Design the element that bends in a six-axis force sensor. Zero height is the aluminium ledge that carries it, radius 24.5 to 33, in a 66 mm bore.

Ledge: M4 threads at radius 28, 15.5° either side of each diagonal; 2.5 mm dowels at radius 30.3, 143° and 307°, standing 3.5 mm up. Round-ended pockets 1.5 mm deep, centred on 0°, 90°, 180° and 270°, reach out to radius 32.5 and 23° to either side, so that whatever bends above them stays clear of the ledge.

Tool flange, on top at height 7: M3 screws on a 22 mm circle from 0°, reaching 7.5 mm down; 3 mm dowels on 24 mm at 90° and 270°, 5 mm down; O-ring 28.5 x 1. Water may come down the screws.

Overload pins: radial on the diagonals at height 3.5, from radius 16.5 to 32.5; 4.018 mm shanks, 3.88 mm noses from radius 22 inward.

Twenty-four gauges, 4 x 1.4 mm, want at least 300 millionths of strain at each rating: 200 N sideways, 400 N axially, 8 N m about each axis, together, forces at height 19. A board is glued underneath, at height -4. 1,000 a year.

Six loads must be told apart by bending, with no joint that can slip, so hub, beams and rim are one piece. It is 7075-T6, turned from bar in its final temper and milled through from the top, then anodised. It expands with its aluminium ledge.

Four beams, 3.2 x 7 x 10.3 mm, run from a 33 mm square hub to leaves 1.2 mm thick and 20 mm long. The leaves give way along each beam, so a side force bends the beams across it. At 400 N the gauges see about 100 N × 8 mm / 26.1 mm³ = 31 MPa, some 430 millionths, or about 390 once the leaf's own stiffness is counted. Slots of 2.2 mm free the leaves, and a tie outside them keeps the rim closed.

Corner radii of 1.5 mm ease the beam roots and suit a cutter. A 4 mm boss gives the M3 threads depth while they stay blind, so water stops there. The threads start 2 mm down, which lets the screws stretch. Each pin's bore is reamed through pad and hub in one pass.

CAD program (CadQuery, mm):

```python
"""Elastic body."""

import math
import cadquery as cq

LEAD_IN = 0.3  # chamfer of bores and spigots
HUB_SCREW_PCD = 22
HUB_SCREW_COUNT = 6
HUB_DOWEL_PCD = 24
HUB_DOWEL_ANGLE = 90
TAP_DRILL = {2: 1.6, 3: 2.5, 4: 3.3, 5: 4.2, 8: 7}
TAP_ROOM = {2: 0.8, 3: 1, 4: 1.4, 5: 1.5}
CLEARANCE = {2: 2.2, 3: 3.4, 4: 4.5, 6: 6.6}
DRILL_ANGLE = 140
JIG_DRILL_ANGLE = 118
FLAT = 180
REAM_ROOM = 0.6  # drilled beyond a blind reamed hole
REAM_STOCK = 0.1  # on the diameter
DOWEL_D = 3
DOWEL_SLIP = 0.03  # a hole that slides on a dowel is reamed this much over
RIM_DOWEL_D = 2.5
O_GROOVE_DEPTH = 0.75  # 25 % squeeze
HUB_RING_BORE = 28.5  # round the screws and dowels, between hub and flange
HUB_GROOVE_W = 1.5
HUB_GROOVE_CORNER = 0.5  # this groove crosses the beams' roots, so its floor is rounded
BODY_D = 65
BODY_T = 7
HUB_W = 33  # square
HUB_BOSS_D = 30  # under the hub, for the depth of its threads
HUB_BOSS_H = 4
HUB_BOSS_ROOT = 1.5  # radius; it runs out where the beams begin
HUB_CORNER = 19  # axis to the hub's cut corners
HUB_THREAD = 3
HUB_RELIEF = 2  # the threads begin this far down, so that 4.5 mm of each screw stretch
HUB_THREAD_DEPTH = 8.3  # blind, so that no water passes
HUB_DOWEL_DEPTH = 5.5
PAD_FACE = 22  # axis to the pads' inner faces
PAD_ANGLE = 45
BEAM_L = 10.3
BEAM_W = 3.2
LEAF_T = 1.2
LEAF_L = 20
LEAF_SLOT = 2.2
WINDOW_R = 1.5
BEAM_Z = BODY_T / 2
LEAF_X = HUB_W / 2 + BEAM_L
RIM_PCD = 56
RIM_THREAD = 4
RIM_SPREAD = 15.5  # degrees to each side of a pad's middle
RIM_SCREW_ANGLES = [PAD_ANGLE + 90 * k + side * RIM_SPREAD for k in range(4) for side in (-1, 1)]
RIM_DOWEL_R = 30.3
RIM_DOWEL_SKEW = 8  # degrees from a pad's middle: clear of its pin, and the body fits one way only
RIM_DOWEL_ANGLES = [PAD_ANGLE + 90 + RIM_DOWEL_SKEW, PAD_ANGLE + 270 - RIM_DOWEL_SKEW]
STOP_BORE = 4  # H7, through pad and hub in one pass of the reamer
STOP_BORE_END = 15.5  # radius at which the bore ends in the hub


def polar(radius, angle):
    return (radius * math.cos(math.radians(angle)), radius * math.sin(math.radians(angle)))


def at_each(places, tool):
    """Copies of a tool at all the places on a workplane's stack."""
    return places.eachpoint(lambda place: tool.val().moved(place), True)


def drill_point(d, angle=DRILL_ANGLE):
    return round(d / 2 / math.tan(math.radians(angle / 2)), 3)


def bore_shape(steps, mouth, point=DRILL_ANGLE):
    """A hole down from z = 0 in steps of (diameter, depth), with a 90 degree mouth and the drill's point."""
    first, (last, deepest) = steps[0][0], steps[-1]
    outline, z = [(0, 0), (mouth / 2, 0)], (first - mouth) / 2
    for d, depth in steps:
        outline += [(d / 2, z), (d / 2, -depth)]
        z = -depth
    outline.append((0, -deepest - drill_point(last, point)))
    return cq.Workplane("XZ").polyline(outline).close().revolve(360, (0, 0, 0), (0, 1, 0))


def reamed_hole(d, depth, mouth):
    return bore_shape([(d, depth), (round(d, 1) - REAM_STOCK, depth + REAM_ROOM)], mouth)


def through_hole(d, depth, lead=LEAD_IN):
    return bore_shape([(d, depth)], d + 2 * lead, point=FLAT)


def window_corners():
    """One of the four windows between hub, beams, leaves and pad."""
    hub, beam, leaf = HUB_W / 2, BEAM_W / 2, LEAF_L / 2
    half = [(hub, HUB_CORNER * math.sqrt(2) - hub), (hub, beam), (LEAF_X, beam), (LEAF_X, leaf), (PAD_FACE * math.sqrt(2) - leaf, leaf)]
    return half + [(y, x) for x, y in reversed(half)]


r, boss = BODY_D / 2, HUB_BOSS_D / 2
thread = bore_shape([(CLEARANCE[HUB_THREAD], HUB_RELIEF), (HUB_THREAD, HUB_THREAD_DEPTH), (TAP_DRILL[HUB_THREAD], HUB_THREAD_DEPTH + TAP_ROOM[HUB_THREAD])],
                    CLEARANCE[HUB_THREAD] + LEAD_IN)
hub_dowel = reamed_hole(DOWEL_D, HUB_DOWEL_DEPTH, DOWEL_D + 2 * LEAD_IN)
groove = (
    cq.Workplane(origin=(0, 0, BODY_T))
    .circle(HUB_RING_BORE / 2 + HUB_GROOVE_W)
    .circle(HUB_RING_BORE / 2)
    .extrude(-O_GROOVE_DEPTH)
    .faces("<Z")
    .edges()
    .fillet(HUB_GROOVE_CORNER)
)
rim_hole = through_hole(CLEARANCE[RIM_THREAD], BODY_T)
rim_dowel = through_hole(RIM_DOWEL_D + DOWEL_SLIP, BODY_T).rotate((0, 0, 0), (1, 0, 0), 180)
stop_bore = bore_shape([(STOP_BORE, r - STOP_BORE_END)], STOP_BORE + 2 * LEAD_IN, JIG_DRILL_ANGLE).rotate((0, 0, 0), (0, 1, 0), 90)
window = cq.Workplane().polyline(window_corners()).close().extrude(BODY_T).edges("|Z").fillet(WINDOW_R)
slots = (
    cq.Workplane()
    .polarArray(LEAF_X + LEAF_T + LEAF_SLOT / 2, 0, 360, 4)
    .slot2D(LEAF_L, LEAF_SLOT, 90)
    .extrude(BODY_T)
)

body = (
    cq.Workplane("XZ")
    .moveTo(0, -HUB_BOSS_H)
    .lineTo(boss - LEAD_IN, -HUB_BOSS_H)
    .lineTo(boss, LEAD_IN - HUB_BOSS_H)
    .lineTo(boss, -HUB_BOSS_ROOT)
    .tangentArcPoint((boss + HUB_BOSS_ROOT, 0), relative=False)
    .lineTo(r - LEAD_IN, 0)
    .lineTo(r, LEAD_IN)
    .lineTo(r, BODY_T - LEAD_IN)
    .lineTo(r - LEAD_IN, BODY_T)
    .lineTo(0, BODY_T)
    .close()
    .revolve(360, (0, 0, 0), (0, 1, 0))
)

# windows, and the slots that free the leaves
body = body.cut(at_each(cq.Workplane().polarArray(0, 0, 360, 4), window)).cut(slots)

top = cq.Workplane(origin=(0, 0, BODY_T))
middle = cq.Workplane(origin=(0, 0, BEAM_Z))
result = (
    body.cut(groove)
    .cut(at_each(top.polarArray(HUB_SCREW_PCD / 2, 0, 360, HUB_SCREW_COUNT), thread))
    .cut(at_each(top.polarArray(HUB_DOWEL_PCD / 2, HUB_DOWEL_ANGLE, 360, 2), hub_dowel))
    .cut(at_each(top.pushPoints([polar(RIM_PCD / 2, angle) for angle in RIM_SCREW_ANGLES]), rim_hole))
    .cut(at_each(cq.Workplane().pushPoints([polar(RIM_DOWEL_R, angle) for angle in RIM_DOWEL_ANGLES]), rim_dowel))
    .cut(at_each(middle.polarArray(r, PAD_ANGLE, 360, 4), stop_bore))
)
```
